- Cap for the outside of a mower's wheel. It hides the axle's end and keeps grass out of the hub.
- Datum: a flat shoulder in the wheel, facing outward.
- A soft tyre surrounds the opening. From the shoulder to 1.2 mm out it has a groove of 157.8 mm diameter, and at 2.2 mm out a lip of 156.6 mm. The tyre's side face is 6 mm out.
- The axle ends 6 mm below the shoulder.
- Dealers remove the cap to reach the axle's retaining ring, without damage to the tyre.
- May stand 20 mm out from the shoulder, for the mower's width.
- Knocks against borders, sun, rain. 60,000 a year.

Since the tyre is soft, it can do the springing. The disc itself stays stiff and needs no clips that could break. A bead of 157.6 mm diameter snaps behind the tyre's 156.6 mm lip, and the rim then rests on the wheel's shoulder.

I mould it in ASA for sunlight. The wall is 2.2 mm, domed so that a knock from a border stone meets a shell and not a flat plate. The dome stands 15 mm out from the shoulder.

The mould parts on the bead. One stretch of the bead is cut flat, so the gate's stub cannot scratch or lift the tyre. Two fine rings, 0.4 mm deep, and three shallow pockets shape the face.

The rim gives a dealer nothing to pull the disc off by: the gap at the tyre's lip is 0.3 mm, the bead lies flat on the shoulder, and a blade forced in there would cut the tyre. So the disc has a blind boss on its inside, 60 mm from the middle and midway between two pockets, 8.6 mm across and reaching 12 mm in from the face, with a 3.4 mm hole 10 mm deep from the outside. Its tip ends 2 mm below the shoulder, in the wheel's hollow, and its closed end keeps grass out. The dealer drives a 4.2 x 38 mm tapping screw into it and pulls on the 28 mm that stand out, which lifts the bead past the lip on that side first. About 6 mm of full thread grip 3.14 x 4.2 x 6 = 79 mm² of ASA; at a cautious 10 MPa in shear that holds 790 N, more than a hand pulls.

The part in build123d (millimetres):

```python
"""Wheel disc. Z runs outward along the axle from the wheel's inner face; the shoulder that the rim rests on lies at Z = 56 (DISC_SEAT + 3)."""

import math
from build123d import *

THIN = 2.2  # small mouldings
ROOT_COVE = 1.2
BOSS_D, PILOT_D = 8.6, 3.4  # for 4.2 tapping screws
DRAFT = 0.8
DISC_R = 78
WHEEL_W = 62
DISC_CROWN, DISC_POCKETS = 9, 3
DISC_GATE_X = DISC_R + 0.1
HOLD_R, HOLD_ANGLE, HOLD_BOSS, HOLD_DEPTH = 60, 48, 12, 10  # a screw in this hole pulls the disc off; boss and hole count from the face
SIDE_VIEW = Plane.XZ  # sketches in (x, z); its normal points to -Y
CUT = Mode.SUBTRACT


def slope(degrees):
    return math.tan(math.radians(degrees))


def polar(radius, degrees):
    return radius * math.cos(math.radians(degrees)), radius * math.sin(math.radians(degrees))


def oblong(x0, x1, y0, y1, radius=0):
    return [(x0, y0, radius), (x1, y0, radius), (x1, y1, radius), (x0, y1, radius)]


def outline(corners, grow=0.0):
    """A wire through corners (x, y, radius), with every side moved outward by grow."""
    if sum(a[0] * b[1] - a[1] * b[0] for a, b in zip(corners, [*corners[1:], corners[0]])) < 0:
        corners = corners[::-1]
    points, stops = [Vector(c[0], c[1]) for c in corners], []
    for k, point in enumerate(points):
        come, go = (point - points[k - 1]).normalized(), (points[(k + 1) % len(points)] - point).normalized()
        turn = math.atan2(come.cross(go).Z, come.dot(go))
        out = Vector(come.Y + go.Y, -come.X - go.X).normalized()
        point += out * (grow / math.cos(turn / 2))
        if corners[k][2] and abs(turn) > 1e-3:
            radius = max(corners[k][2] + (grow if turn > 0 else -grow), 0.4)
            reach, sag = radius * abs(math.tan(turn / 2)), math.copysign(radius / math.cos(turn / 2) - radius, turn)
            stops.append((point - come * reach, point - out * sag, point + go * reach))
        else:
            stops.append((point,))
    arcs = [Edge.make_three_point_arc(*stop) if len(stop) == 3 else None for stop in stops]
    lines = [Edge.make_line(a[-1], b[0]) for a, b in zip(stops, [*stops[1:], stops[0]])]
    return Wire([edge for pair in zip(arcs, lines) for edge in pair if edge])


def prism(corners, start, end, draft=0.0, grow=0.0, on=Plane.XY):
    """An outline drawn from start to end along the plane's normal; draft narrows it toward the end."""
    first = on.offset(start) * outline(corners, grow)
    if not draft:
        return Solid.extrude(Face(first), on.z_dir * (end - start))
    return Solid.make_loft([first, on.offset(end) * outline(corners, grow - abs(end - start) * slope(draft))], ruled=True)


def peg(place, d, start, end, draft=DRAFT, on=Plane.XY):
    """A round pin, d across at start; draft narrows it toward the end."""
    foot = Plane(on.from_local_coords((place[0], place[1], start)), on.x_dir, on.z_dir * math.copysign(1, end - start))
    length = abs(end - start)
    return Solid.make_cone(d / 2, d / 2 - length * slope(draft), length, foot) if draft else Solid.make_cylinder(d / 2, length, foot)


def pad(corners, start, end, mode=Mode.ADD, draft=DRAFT, grow=0.0, on=Plane.XY):
    add(prism(corners, start, end, draft, grow, on), mode=mode)


def spun(profile, mode=Mode.ADD):
    """Revolves corners (radius, z) or (radius, z, corner radius) about Z."""
    revolve(Face(SIDE_VIEW * outline([(*corner, 0)[:3] for corner in profile])), Axis.Z, mode=mode)


def inside_corners(part):
    """The edges along which two faces meet in a sharp inside corner."""
    seen, corners = {}, ShapeList()
    for face in part.faces():
        for edge in face.edges():
            normal = face.normal_at(edge @ 0.5)
            if edge in seen and seen[edge].cross(normal).dot(edge % 0.5) > 0.5:
                corners.append(edge)
            seen[edge] = normal
    return corners


DISC_SEAT = WHEEL_W - 9

edge, top = WHEEL_W + 0.5, WHEEL_W + DISC_CROWN
ball = (DISC_R**2 + (top - edge) ** 2) / (2 * (top - edge))
height = lambda r, sink=0.0: top - sink - ball + math.sqrt(ball**2 - r**2)
hold, hold_top = polar(HOLD_R, HOLD_ANGLE), height(HOLD_R)
with BuildPart() as disc:
    with BuildSketch(Plane.XZ):
        with BuildLine():
            ThreePointArc((0, top), (40, height(40)), (DISC_R - 0.3, edge))
            Polyline((DISC_R - 0.3, edge), (DISC_R, DISC_SEAT + 5.2), (DISC_R + 0.8, DISC_SEAT + 4), (DISC_R + 0.8, DISC_SEAT + 3), (DISC_R - THIN, DISC_SEAT + 3), (DISC_R - THIN - 0.3, height(DISC_R - THIN - 0.3, THIN)))
            ThreePointArc((DISC_R - THIN - 0.3, height(DISC_R - THIN - 0.3, THIN)), (40, height(40, THIN)), (0, top - THIN))
            Line((0, top - THIN), (0, top))
        make_face()
    revolve(axis=Axis.Z)
    add(peg(hold, BOSS_D, hold_top - HOLD_BOSS, hold_top - THIN / 2, -DRAFT))  # boss for the dealer's screw
    fillet(inside_corners(disc.part).sort_by(Axis.Z)[-2:], ROOT_COVE)  # under the dome, at the rim and round the boss
    add(peg(hold, PILOT_D, hold_top + 1, hold_top - HOLD_DEPTH, 0.5), mode=CUT)  # blind, so that no grass gets through
    pad(oblong(DISC_GATE_X, DISC_R + 2, -15, 15), DISC_SEAT + 3, DISC_SEAT + 6, CUT, -DRAFT)  # a flat on the bead keeps the gate off the tyre
    for r in (19, 52):  # rings
        spun([(r - 0.6, height(r) - 0.4), (r + 0.6, height(r) - 0.4), (r + 1.2, top + 1), (r - 1.2, top + 1)], CUT)
    with PolarLocations(0, DISC_POCKETS, -12):  # shallow pockets
        add(Pos(63, 0, height(63) - 0.9) * Rot(0, math.degrees(63 / ball), 0) * prism([(-5, -11, 2), (5, -14, 2), (5, 14, 2), (-5, 11, 2)], 0, 3, -30), mode=CUT)

result = disc.part
```
